Rear half of a toy robot's right upper arm. Datum: shoulder axis; x outward from the robot's middle, y up, depth backward from the seam with the front half (mm).
- Torso: the arm turns in a 20.3 bore through a side wall (x 57.2 to 59) and an inner web (x 43.1). It must not pull out.
- Drive shaft: a 6 square, x 59.4 to 66.4, brings 0.12 N m.
- Elbow: a tang, 16 wide and 14 deep, enters from below, leaning 5° inward as it rises. Its end is at (87.4, −4.7). The elbow axis is at (92, −57.5).
- Load: 20 N at the fist, 103 below that axis.
- Front half: screw boss, 5.4 across, at (88, −12), tip 6.4 ahead of the seam, reached through an 8.5 hole in the tang; 2.6 pin at (71, −15).
- Outer shell: 3 mm peg at (93, 1.5); screw tube, 7.9 across, at (75, 21.5).
- 100,000 a year.

The tang brings the hard load. Held only at the mouth and by the screw, it would bend the screw's tube. So the mouth holds its root and a notched rib holds its end, 23.6 mm higher. With 20 N at the fist, 131 mm below the mouth, the rib takes 20 × 131 / 23.6 = 111 N. A sideways load bears on the notch's flanks, 4 mm in each half: 111 / (8 × 0.95) = 15 MPa.

The screw enters from behind in a sunk tube, 7.9 mm across, which passes through the tang and keeps it from pulling out.

Half of a tube of 10 mm radius turns in the torso. Its flange, 12.6 mm in radius, lies inside the side wall and holds the arm in. A notch 6.1 mm wide takes the shaft's square, and a box of ribs backs it.

The half is injection moulded in ABS with 1.6 mm walls and rounded inner corners. Everything draws square to the seam, so the mould needs no slides for the mouth, notch or half tube.

CAD program (FreeCAD, mm):

```python
"""Right upper arm rear."""

import math
import FreeCAD as App
import Part
from FreeCAD import Vector

LIMB_WALL = 1.6
DRAFT, RIB_DRAFT, PIN_DRAFT = (math.tan(math.radians(a)) for a in (1.2, 0.7, 0.6))
SHUT_DRAFT = math.tan(math.radians(3))  # of a window's edges, along which cavity and core shut on each other
CORNER_R = 0.8
RIB = 1.2
SKIN_RIB, SKIN_RIB_DRAFT = 0.95, math.tan(math.radians(0.55))  # behind glossy faces, which a thicker root would sink
FIT, GAP = 0.1, 0.3  # round trapped pieces; between shells
CLEAR_D = 2.9
BOSS_D, WELL_D, WELL_WALL, WELL_FLOOR, SPIGOT = 5.4, 5.5, 1.2, 1.8, 1.2
CASE_BOSS_D = 4.4
PEG_D = 2.6  # locating pegs
ELBOW, ELBOW_CANT = (92, -57.5), 5  # from the middle of the shoulder line
ARM_ROWS = [(-34, 72.5, 102.5, 14, 0.85), (-30, 68.7, 103.5, 15.5, 0.85), (-20.5, 59, 105, 19, 0.8), (-11, 52, 105.5, 21, 0.78),
            (0, 50.5, 104, 22, 0.76), (10, 52, 99, 20.5, 0.76), (17, 54.5, 92, 15.5, 0.74), (21.5, 58, 80, 7.5, 0.7)]
ARM_TRIM = [(59.6, -33), (110, -28.6), (110, -6), (59.6, 29.3)]
ARM_SCREW, ARM_DOWEL = (88, -12), (71, -15)
SHELL_SCREW = (75, 21.5)
SHELL_PEG, SHELL_PEG_D, SHELL_PEG_START = (93, 1.5), 3, 16.5  # into the upper arm
SQUARE, SQUARE_X = 6, (59.4, 66.4)  # end of the arm shaft
STUB_R, STUB_BORE_R, STUB_FLANGE_R, STUB_END, STUB_FLANGE_X = 10, 7.8, 12.6, 41.5, (54.4, 56.85)  # on which the arm turns in the torso
BLOCK_TOP = 27.2
TANG_DEPTH = 14
TANG_HALF = 8
CRADLE_Y, CRADLE_W, CRADLE_TIP = 51.6, 36, 3  # the notched rib in each half of the upper arm that holds the tang's end
ORIGIN, Y_AXIS, Z_AXIS = Vector(0, 0, 0), Vector(0, 1, 0), Vector(0, 0, 1)


def spun(point, degrees):
    x, y = point
    c, s = math.cos(math.radians(degrees)), math.sin(math.radians(degrees))
    return x * c - y * s, x * s + y * c


def polar(radius, degrees):
    return spun((radius, 0), degrees)


def oblong(x0, x1, y0, y1):
    return [(x0, y0), (x1, y0), (x1, y1), (x0, y1)]


def at_elbow(corners):
    """Corners drawn from the elbow, along the canted forearm."""
    turned_corners = [spun(c, ELBOW_CANT) for c in corners]
    return [(ELBOW[0] + x, ELBOW[1] + y) for x, y in turned_corners]


def outline(corners, inset, z):
    """The points of an anticlockwise outline, moved in by inset, at z."""
    spots = [Vector(x, y, z) for x, y in corners]
    points = []
    for before, spot, after in zip(spots[-1:] + spots[:-1], spots, spots[1:] + spots[:1]):
        u = (spot - before).normalize()
        v = (after - spot).normalize()
        points.append(spot + (v - u) * (inset / u.cross(v).z))
    return points


def prism(corners, z0, z1, inset=0.0, draft=DRAFT):
    """An outline drawn from z0 to z1, where it is narrower by its draft."""
    low = outline(corners, inset, z0)
    high = outline(corners, inset + draft * abs(z1 - z0), z1)
    rings = [low, high]
    for k in range(len(low)):
        rings.append([low[k - 1], low[k], high[k], high[k - 1]])
    faces = [Part.Face(Part.makePolygon(ring + ring[:1])) for ring in rings]
    return Part.Solid(Part.Shell(faces))


def curve(rows, column):
    """A smooth curve through one column of the rows, which never overshoots them."""
    ys, values = [r[0] for r in rows], [r[column] for r in rows]
    rates = [(b - a) / (y1 - y0) for a, b, y0, y1 in zip(values, values[1:], ys, ys[1:])]
    slopes = [rates[0], *(2 * p * q / (p + q) if p * q > 0 else 0 for p, q in zip(rates, rates[1:])), rates[-1]]

    def value(y):
        k = min(max(sum(v <= y for v in ys) - 1, 0), len(ys) - 2)
        h = ys[k + 1] - ys[k]
        t = min(max((y - ys[k]) / h, 0), 1)
        return (1 + 2 * t) * (1 - t) ** 2 * values[k] + t * (1 - t) ** 2 * h * slopes[k] + t * t * (3 - 2 * t) * values[k + 1] + t * t * (t - 1) * h * slopes[k + 1]

    return value


def sculpted(rows, inset=0.0):
    """A flowing body above the seam, lofted along Y through rows (y, x0, x1, height, fullness).
    It starts a little past the seam, has draft all round, and is offset inward by inset."""
    left, right, high, full = (curve(rows, k) for k in (1, 2, 3, 4))
    reach = [polar(inset, a) for a in range(-90, 91, 3)]

    def moved(edge, y, way):
        return way * (min if inset > 0 else max)(way * edge(y + dy) - dx for dx, dy in reach)

    first, last, past = rows[0][0] + inset, rows[-1][0] - inset, 1 + inset / 10
    fine = []
    for k in range(121):
        y = first + (last - first) * k / 120
        fine.append((y, moved(left, y, -1), moved(right, y, 1), moved(high, y, 1)))
    run = [0]
    for a, b in zip(fine, fine[1:]):
        run.append(run[-1] + math.hypot(b[0] - a[0], max(abs(v - u) for u, v in zip(a[1:], b[1:]))))
    count, station, wires = min(2 * len(rows), 24), curve([(s, f[0]) for s, f in zip(run, fine)], 1), []
    for k in range(count):
        y = station(run[-1] * k / (count - 1))
        x0, x1, h, f = moved(left, y, -1), moved(right, y, 1), moved(high, y, 1) + past, full(y)
        tilt, middle = RIB_DRAFT * (first + last - 2 * y) / (last - first), (x0 + x1) / 2

        def spot(x, z):
            return Vector(x, y + tilt * (z - past), z - past)

        edges = []
        for x, way in ((x1, -1), (x0, 1)):
            quarter = Part.BezierCurve()
            quarter.setPoles([spot(x, 0), spot(x + way * DRAFT * f * h, f * h), spot(middle + f * (x - middle), h), spot(middle, h)])
            edges.append(quarter.toShape())
        edges.append(Part.LineSegment(spot(x0, 0), spot(x1, 0)).toShape())
        wires.append(Part.Wire(edges))
    return Part.makeLoft(wires, True, False, False, 8)


def turned(profile, at=(0, 0)):
    """A round body from its half section (radius, z)."""
    points = [Vector(r, 0, z) for r, z in profile]
    face = Part.Face(Part.makePolygon(points + points[:1]))
    body = face.revolve(ORIGIN, Z_AXIS, 360)
    return body.rotated(ORIGIN, Z_AXIS, 37).translated(Vector(at[0], at[1], 0))


def post(at, diameter, z0, z1, draft=RIB_DRAFT):
    """A round post that has its diameter at z0 and widens toward z1."""
    return turned([(0, z0), (diameter / 2, z0), (diameter / 2 + draft * abs(z1 - z0), z1), (0, z1)], at)


def web(corners, z0, z1):
    """A rib that has this outline at its tip z0, and thickens toward its root z1."""
    return prism(corners, z0, z1, draft=-RIB_DRAFT)


def thin_web(corners, z0, z1):
    """A rib behind a glossy face."""
    return prism(corners, z0, z1, draft=-SKIN_RIB_DRAFT)


def notch(corners, height):
    """An opening that is cut into a wall from the seam."""
    return prism(corners, -1.5, height, -1.5 * DRAFT)


def window(corners, height):
    """A notch through an outer wall: as wide at its end, but with edges that lean enough for the mould's halves to shut along them."""
    return prism(corners, height, -1.5, DRAFT * height, -SHUT_DRAFT)


def creases(body, least=25):
    """The edges at which two faces meet at more than this angle."""
    found = []
    for edge in body.Edges:
        middle = edge.valueAt((edge.FirstParameter + edge.LastParameter) / 2)
        normals = [face.normalAt(*face.Surface.parameter(middle)) for face in body.ancestorsOfType(edge, Part.Face)]
        if len(normals) == 2 and math.degrees(normals[0].getAngle(normals[1])) > least:
            found.append(edge)
    return found


def coved(room):
    """A room whose corners are rounded, but for those of its open face."""
    mouth = min(room.Faces, key=lambda face: face.CenterOfMass.z).Edges
    return room.makeFillet(CORNER_R, [edge for edge in creases(room) if not any(edge.isSame(m) for m in mouth)])


def well_tube(at, meet, reach=42):
    """The sunk tube of a screw that enters from this side; its floor lies on the other half's boss at the level meet."""
    return post(at, WELL_D + 2 * WELL_WALL, meet - SPIGOT, reach)


def well_bore(at, meet, reach=45):
    """What is cut from that tube: the socket for the boss, the screw's clearance and the well."""
    socket = BOSS_D / 2 + FIT
    top = WELL_D / 2 + RIB_DRAFT * (reach - meet - WELL_FLOOR)
    return turned([(0, meet - SPIGOT - 0.1), (socket + 0.2, meet - SPIGOT - 0.1), (socket, meet - SPIGOT + 0.3), (socket, meet), (CLEAR_D / 2, meet),
                   (CLEAR_D / 2, meet + WELL_FLOOR), (WELL_D / 2, meet + WELL_FLOOR), (top, reach), (0, reach)], at)


def boss(at, tip, diameter, bore, reach=42):
    """A hollow boss with a lead-in, from its tip to the wall on this side."""
    lead = min(0.3, (diameter - bore) / 8)
    root = [(diameter / 2 + RIB_DRAFT * (reach - tip), reach), (bore / 2 - PIN_DRAFT * (reach - tip), reach)]
    return turned([(bore / 2, tip + lead), (bore / 2 + lead, tip), (diameter / 2, tip), *root], at)


def dowel(at):
    """Locates two halves on each other: the socket."""
    return boss(at, 0, CASE_BOSS_D + 0.4, PEG_D + 2 * FIT)


ARM_SCREW_MEET = -TANG_DEPTH / 2 + 0.6


def upper_arm_body(inset=0.0):
    trim = prism(ARM_TRIM, -0.7 if inset else 0, 30, inset, RIB_DRAFT)
    return sculpted(ARM_ROWS, inset).common(trim).Solids[0]


def tube_way(grow=0.0):
    """Room for the tube of the shoulder shell's screw."""
    return post(SHELL_SCREW, WELL_D + 2 * WELL_WALL + 0.7 + 2 * grow, -1, 30)


def arm_stub():
    """Half of the flanged tube that carries the arm in the torso."""
    (near, far), root = STUB_FLANGE_X, ARM_TRIM[0][0] + 0.8
    stub = turned([(0, STUB_END - 0.2), (STUB_R - 0.5, STUB_END), (STUB_R, STUB_END + 0.5), (STUB_R, near - 0.1), (STUB_FLANGE_R, near), (STUB_FLANGE_R, far - 0.05),
                   (STUB_R, far), (STUB_R, root), (0, root)])
    return stub.rotated(ORIGIN, Y_AXIS, 90).common(Part.makeBox(30, 40, 20, Vector(40, -20, 0)))


def upper_arm_gaps():
    """The bore of the stub, the square seat of the arm shaft and the mouth for the elbow's tang."""
    face = ARM_TRIM[0][0]
    bore = turned([(0, STUB_END - 2), (STUB_BORE_R, STUB_END - 2), (STUB_BORE_R, face - 0.1), (0, face + 0.05)]).rotated(ORIGIN, Y_AXIS, 90)
    square = oblong(face - 2, SQUARE_X[1] + 1, -SQUARE / 2 - 0.05, SQUARE / 2 + 0.05)
    mouth = at_elbow(oblong(-TANG_HALF - 1.5 * FIT, TANG_HALF + 1.5 * FIT, BLOCK_TOP - 2, BLOCK_TOP + 4))
    return [bore, notch(square, SQUARE / 2 + 0.05), window(mouth, TANG_DEPTH / 2 + FIT)]


def tang_cradle():
    """A notched rib round the end of the elbow's tang. With the mouth it takes the forearm's leverage, which would else bend the screw's tube."""
    def across(width, thick):
        return at_elbow(oblong(-width / 2, width / 2, CRADLE_Y - thick / 2, CRADLE_Y + thick / 2))

    room = prism(across(2 * (TANG_HALF + FIT), 4), TANG_DEPTH / 2 + FIT, 0, draft=-SHUT_DRAFT)
    return thin_web(across(CRADLE_W, SKIN_RIB), CRADLE_TIP, 30).cut(room)


def make_right_upper_arm_rear():
    # the screw's tube stands past the seam, so body and room both reach down round it
    x, y = ARM_SCREW
    stock = Part.makeBox(10, 10, 10, Vector(x - 5, y - 5, -9))
    half = upper_arm_body().multiFuse([arm_stub(), stock]).removeSplitter()
    room = coved(upper_arm_body(LIMB_WALL)).fuse(Part.makeBox(12, 12, 11, Vector(x - 6, y - 6, -10)))

    far = SQUARE_X[1] - GAP
    seat = web(oblong(ARM_TRIM[0][0], far, -STUB_R, STUB_R), 0, 30)  # a box behind the stub
    seat = seat.cut(prism(oblong(ARM_TRIM[0][0] - 1, far - LIMB_WALL, RIB - STUB_R, STUB_R - RIB), -1, 31, draft=RIB_DRAFT))
    fittings = [well_tube(ARM_SCREW, ARM_SCREW_MEET), dowel(ARM_DOWEL), seat, tang_cradle(), tube_way(LIMB_WALL)]
    half = half.cut(room.cut(fittings))

    half = half.cut([*upper_arm_gaps(), tube_way(), post(SHELL_PEG, SHELL_PEG_D + 2 * FIT, SHELL_PEG_START, 30)])
    half = half.cut(well_bore(ARM_SCREW, ARM_SCREW_MEET))
    return half.removeSplitter()


result = make_right_upper_arm_rear()
Part.show(result)
```
